A 58 g toy quadcopter lands on its belly side or its back. At each corner one part guards the propeller and carries the craft both ways up. Datum: rotor axis, z 0 at the body's seam, +x outward from the craft's centre.

- Motor tube, pointing down: 10.8 mm diameter at z -5.4, 10.7 at its foot, z -11.7. A duct of 4.2 to 4.3 mm diameter, centred at x -4.4, bulges from it.
- The body's flat underside round the tube is at z -5.4. At x 7.2 it has a 1.7 mm hole, and a pilot above it from z -4.4 to 2 for a 1.4 x 10 tapping screw, head 2.7.
- Propeller: 63 mm diameter at z 15.3, hub top z 18.5. Keep 5 mm from tips and, inverted, from hub to floor.
- Belly at z -11.7: 12 mm off the floor.
- Reach at most 53 mm from the axis at 45° either side of +x; 65 mm high overall.
- Drops from 1 m, 0.57 J, perhaps on one corner.
- 240,000 a year, from a tool without slides.

One corner may take the whole 0.57 J, so the part should bend and spring back. I mould it in PA6 as one piece.

A ring 3.6 mm tall slides up the motor tube with about 0.08 mm of play a side. Its bore follows the duct, which stops it turning, so a single screw at x 7.2 is enough. The screw head seats at z -9, which puts the tip at z 1, inside the pilot.

Two struts, 1.7 mm wide, carry an arc of 39.5 mm radius. It clears the blade tips by about 7 mm. The arc spans 146° and rises at both ends to 2.5 mm balls that top out at z 27.4, which hold the hub 8.9 mm off the floor when inverted.

A leg 3.8 mm wide curves down and out to 35 mm from the axis and lifts the belly about 17 mm. Arc, struts and leg are each widest along one line and drafted away from it, so a stepped parting releases them without slides.

CAD program (build123d, mm):

```python
"""Guard."""

import functools
import math
from build123d import *

SEAM = 28.7  # above the floor
DRAFT, CORE_DRAFT = 1, 0.6
CUP = [(8.5, 0), (8.3, 2.7), (7.8, 5.4)]
CUP_DEPTH = CUP[-1][1]
TUBE_R = 5.4
DUCT_D, DUCT_AT = 2.4, 4.4  # way up for the motor's leads
POST_AT = 7.2
PLAY = 0.1
CLEAR_D = 1.7
WELL_D = 3.2
RING_R, RING_BOTTOM, FLANGE_R, FLANGE_T, FLANGE_LUG, WEB_REACH = 6.8, -9, 7.7, 0.9, 9.2, 10.4
RING_RIBS, RING_RIB_W = (130, 230), 2.6
GUARD_R, BALL_D = 39.5, 2.5
ARC = [(0, 12.6, 1.5, 1.3, 2.7), (24, 12.6, 1.5, 1.3, 2.7), (34, 13.3, 1.5, 1.3, 2.6), (45, 15.4, 1.5, 1.3, 2.4), (55, 18.7, 1.4, 1.3, 1.9),
       (65, 22.8, 1.3, 1, 1.2), (73, 26.1, 1.2, 0.7, 0.7)]  # angle, height of the widest line, width, above it, below it
STRUT = [(6.4, -6.3), (10, -6.2), (15.5, -4.5), (21.5, -1.4), (28.5, 3.5), (35, 9), (GUARD_R, 12.7)]  # radius, height of the widest line
STRUT_ANGLE, STRUT_SHIFT, STRUT_W, STRUT_ABOVE, STRUT_BELOW = 26, 1, 1.7, 0.7, 2.4
GUSSET_FROM, GUSSET_ANGLES = 33, (19.5, 33)
LEG = [(10.9, -5.9), (11.5, -9.6), (12.8, -14.1), (15.1, -18.6), (18.7, -22.8), (23.4, -25.8), (28.8, -27.2), (35, -27.3)]  # widest line
LEG_W, LEG_ABOVE, LEG_DEPTHS = 3.8, 0.6, (2.3, 1.2)
LEG_ARROW = [(17.6, 1.1), (21.8, 1.1), (23.6, 0), (21.8, -1.1), (17.6, -1.1), (19, 0)]
LEG_SLOT = (27.4, 4.6, 1.5)  # place, length, width


def between(rows, x):
    """The row at x, on a smooth curve through rows that are sorted by their first number."""
    k = max(i for i in range(len(rows) - 1) if i == 0 or rows[i][0] <= x)
    step = rows[k + 1][0] - rows[k][0]
    t = (x - rows[k][0]) / step

    def rate(i, j):
        a, b = rows[max(i - 1, 0)], rows[min(i + 1, len(rows) - 1)]
        return (b[j] - a[j]) / (b[0] - a[0]) * step

    return [(1 + 2 * t) * (1 - t) ** 2 * rows[k][j] + t * (1 - t) ** 2 * rate(k, j) + t * t * (3 - 2 * t) * rows[k + 1][j] + t * t * (t - 1) * rate(k + 1, j)
            for j in range(len(rows[0]))]


def evenly(rows, count):
    return [between(rows, rows[0][0] + (rows[-1][0] - rows[0][0]) * k / count) for k in range(count + 1)]


def outline(points):
    """A flat face that looks up, whichever way round its corners are listed."""
    area = sum(a[0] * b[1] - b[0] * a[1] for a, b in zip(points, [*points[1:], points[0]]))
    return Face(Wire.make_polygon(points if area > 0 else points[::-1]))


def prism(face, low, high):
    return Solid.extrude(face.moved(Pos(0, 0, low)), (0, 0, high - low))


def taper(place, d, low, high, angle=DRAFT):
    """A round pin or hole of diameter d at high, wider toward low by its draft."""
    length, foot = abs(high - low), Plane((0, 0, low), x_dir=(1, 0, 0), z_dir=(0, 0, high - low))
    if not angle:
        return Solid.make_cylinder(d / 2, length, foot).moved(place)
    return Solid.make_cone(d / 2 + length * math.tan(math.radians(angle)), d / 2, length, foot).moved(place)


def block(place, length, width, low, high, angle=DRAFT):
    """A rib or pocket, length by width at high, wider toward low by its draft."""
    more = 2 * abs(high - low) * math.tan(math.radians(angle))
    ends = [Wire.make_rect(length + g, width + g).moved(Pos(0, 0, z)) for g, z in ((more, low), (0, high))]
    return Solid.make_loft(ends, ruled=True).moved(place)


def turned(*edges):
    """A solid of revolution about z, from a profile of (radius, height) points: lists are lines, tuples arcs."""
    with BuildPart() as solid:
        with BuildSketch(Plane.XZ):
            with BuildLine():
                for points in edges:
                    ThreePointArc(*points) if isinstance(points, tuple) else Polyline(*points)
            make_face()
        revolve(axis=Axis.Z)
    return solid.part


def tube(grow, low, high):
    """The outside of a motor tube with its duct, which keys the guard. grow: the play or wall round it."""
    with BuildPart() as body:
        add(taper(Pos(), 2 * (TUBE_R + grow) - 0.12, high, low, CORE_DRAFT).rotate(Axis.Z, 90))
        add(taper(Pos(-DUCT_AT, 0), DUCT_D + 2 * (0.9 + grow), high, low, CORE_DRAFT))
    return body.part


def bar(plane, width, above, below):
    """A full, rounded section that is widest on the plane's x axis and drafted away from it."""
    half = width / 2
    return Wire([Edge.make_bezier(*[plane.from_local_coords((way * x * half, z * high)) for x, z in ((1, 0), (0.92, 1.1), (0, 1.2), (-0.92, 1.1), (-1, 0))])
                 for way, high in ((1, above), (-1, -below))])


def polar(radius, angle, z=0):
    return Vector(radius * math.cos(math.radians(angle)), radius * math.sin(math.radians(angle)), z)


def radial_plane(radius, angle, z):
    return Plane(polar(radius, angle, z), x_dir=polar(1, angle), z_dir=polar(1, angle - 90))


def leg_line():
    return Edge.make_spline([(x, 0, z) for x, z in LEG])


def leg_plane(t):
    """Square to the leg at the share t of its length, with +y toward its outer face."""
    return Plane(leg_line() @ t, x_dir=(0, 1, 0), z_dir=leg_line() % t)


@functools.cache
def make_guard():
    arc_rows = [(-angle, *rest) for angle, *rest in reversed(ARC[1:])] + ARC
    depth = lambda t: LEG_DEPTHS[0] + (LEG_DEPTHS[1] - LEG_DEPTHS[0]) * t
    with BuildPart() as strut:
        add(Solid.make_loft([bar(Plane((r, -STRUT_SHIFT, z), x_dir=(0, 1, 0), z_dir=(1, 0, 0)), STRUT_W, STRUT_ABOVE, STRUT_BELOW) for r, z in evenly(STRUT, 12)]).rotate(Axis.Z, STRUT_ANGLE))
        slope = [between(STRUT, r) for r in (GUSSET_FROM - 1, (GUSSET_FROM + GUARD_R) / 2, GUARD_R)]
        upper, lower = (tuple((r, z + d) for r, z in slope) for d in (0.4, -0.8))
        plan = outline([tuple(Vector(GUSSET_FROM, -STRUT_SHIFT).rotate(Axis.Z, STRUT_ANGLE)), *[tuple(polar(GUARD_R + 1, a)) for a in GUSSET_ANGLES]])
        add(turned(upper, [upper[-1], lower[-1]], lower, [lower[0], upper[0]]) & prism(plan, 0, 20))
    with BuildPart() as leg:
        add(Solid.make_loft([bar(leg_plane(k / 12), LEG_W, LEG_ABOVE, depth(k / 12)) for k in range(13)]))
        with BuildSketch(Plane.XY.offset(-SEAM - 1)):  # round toe
            with Locations((LEG[-1][0] - LEG_W / 2 - 0.3, 0)):
                Rectangle(5, 5, align=(Align.MIN, Align.CENTER))
                Circle(LEG_W / 2 + 0.1, mode=Mode.SUBTRACT)
        extrude(amount=5, mode=Mode.SUBTRACT)
        shares = [0.14 + 0.78 * k / 10 for k in range(11)]
        add(Solid.make_loft([Wire.make_circle(1.3, Plane(leg_plane(t).from_local_coords((0, LEG_ABOVE + (1.4 if t in (shares[0], shares[-1]) else 0.8))), x_dir=leg_plane(t).y_dir, z_dir=leg_plane(t).z_dir))
                             for t in shares]), mode=Mode.SUBTRACT)
        with BuildSketch(Plane.XY.offset(-SEAM - 1)):
            add(outline(LEG_ARROW))
            with Locations((LEG_SLOT[0], 0)):
                SlotOverall(*LEG_SLOT[1:])
        extrude(amount=12, mode=Mode.SUBTRACT)
    with BuildPart() as guard:
        add(tube(RING_R - TUBE_R, RING_BOTTOM, -CUP_DEPTH))
        add(taper(Pos(), 2 * FLANGE_R, -CUP_DEPTH, -CUP_DEPTH - FLANGE_T, 0).rotate(Axis.Z, 90))
        add(prism(outline([(-5, 3.4), (-FLANGE_LUG, 1.2), (-FLANGE_LUG, -1.2), (-5, -3.4)]), -CUP_DEPTH - FLANGE_T, -CUP_DEPTH))
        add([block(Rot(0, 0, angle) * Pos(RING_R, 0), 1.4, RING_RIB_W, -CUP_DEPTH - FLANGE_T / 2, RING_BOTTOM) for angle in RING_RIBS])
        add(prism(outline([(4, 4.4), (WEB_REACH - 2, 3.2), (WEB_REACH, 3.6), (WEB_REACH, -3.6), (WEB_REACH - 2, -3.2), (4, -4.4)]), RING_BOTTOM, -CUP_DEPTH))
        add(strut.part)
        add(strut.part.mirror(Plane.XZ))
        add(leg.part)
        add(Solid.make_loft([bar(radial_plane(GUARD_R, angle, z), *size) for angle, z, *size in evenly(arc_rows, 28)]))
        with Locations(*[Location(polar(GUARD_R, hand * ARC[-1][0], ARC[-1][1])) for hand in (1, -1)]):
            Sphere(BALL_D / 2)
        add(tube(PLAY, RING_BOTTOM - 1, -CUP_DEPTH + 1), mode=Mode.SUBTRACT)
        add(taper(Pos(), 2 * TUBE_R, 0.2 - CUP_DEPTH, -CUP_DEPTH - 0.4, 45).rotate(Axis.Z, 90), mode=Mode.SUBTRACT)  # lead-in
        add(taper(Pos(POST_AT, 0), CLEAR_D, RING_BOTTOM - 1, 0, 0), mode=Mode.SUBTRACT)
        add(taper(Pos(POST_AT, 0), WELL_D, RING_BOTTOM - 6, RING_BOTTOM), mode=Mode.SUBTRACT)
    return guard.part


result = make_guard()
```
